Inside a hand truck's grip, one button has to work two rods. This part joins them. Heights are from the tops of two ribs, 33.5 mm each side of the middle, which stop it after 7 mm of travel.

1. Rods: 2.5 mm wire hooks, 56 mm each side of the middle and 8.5 mm up at rest. One hook points forward and the other back, and the rods can't shift to let a part on.
2. Button: two downward sockets, 3.2 mm across and 5 mm deep, 9 mm each side of the middle, with their rims at 15 mm.
3. Return spring: 5.1 mm inside, in the middle, its top at 7 mm.
4. Screw bosses leave a lengthwise passage about 3.7 mm wide. They hang from the grip's cover, which goes on after this part.
5. The thumb gives up to 25 N, of which each rod normally takes about 6 N.
6. 100,000 a year, fitted by hand.

The passage allows only a thin part, while two rods 112 mm apart ask for stiffness. So the bar is 3 mm thick and 8 mm deep, in nylon with 30% glass. With 25 N from the thumb, the bending stress is 12.5 x 47 / 32 = 18 MPa. Taking 6 GPa for the material, 6 N on each rod makes the ends lag by about 0.4 mm, a small loss from the 7 mm stroke.

The hooks point opposite ways, so the bar is held askew between them and turned a few degrees onto both at once. Its eyes are 2.7 mm high but 3.4 mm long, because the ends swing slightly inward during that turn.

Two 3 mm pegs stand 4.5 mm up into the button, and a short one below keeps the spring from slipping aside. The straight lower edge is 7 mm above the ribs at rest and lands on them at the end of the stroke.

The mould parts through the middle of the thickness.

The model, in OpenSCAD:

```openscad
/*
Release bar. Carries the button, runs between the screw bosses and is turned onto the hooks of both rods.

Z is counted from the truck's axle: the tops of the ribs, the brief's zero, are at BOSS_TOP.
*/

$fn = 96;

STROKE = 7;
ROD_EYE = 2.7;
ROD_X = 56;
ROD_TOP = 396.5;
SCREW_X = 33.5;
BOSS_TOP = 388;
PEG_X = 9;
PEG_H = 9;
PEG_CHAMFER = 0.4;
BAR_T = 3;
BAR = [BOSS_TOP + STROKE, 403];

right = [
    [ROD_X - 8, BAR[0]],
    [ROD_X, ROD_TOP - 3],
    [ROD_X, ROD_TOP + 3],
    [SCREW_X + 5, BAR[1]]
];
left = [for (i = [len(right) - 1 : -1 : 0]) [-right[i][0], right[i][1]]];

module slot(length, d) {
    hull()
        for (side = [-1, 1])
            translate([side * (length - d) / 2, 0])
                circle(d = d);
}

module rods() {
    for (side = [-1, 1])
        translate([side * ROD_X, ROD_TOP])
            children();
}

module bar() {
    rotate([90, 0, 0])
        linear_extrude(height = BAR_T, center = true)
            difference() {
                union() {
                    polygon(concat(right, left));
                    rods() slot(7, 6);
                }
                rods() slot(ROD_EYE + 0.7, ROD_EYE);
            }
}

module peg() {
    hull() {
        cylinder(h = PEG_H - PEG_CHAMFER, r = BAR_T / 2);
        cylinder(h = PEG_H, r = BAR_T / 2 - PEG_CHAMFER);
    }
}

module release() {
    union() {
        bar();
        for (side = [-1, 1])
            translate([side * PEG_X, 0, BAR[1] - PEG_H / 2])
                peg();
        translate([0, 0, BAR[0]])
            cylinder(h = 3, r = BAR_T / 2, center = true);
    }
}

release();
```
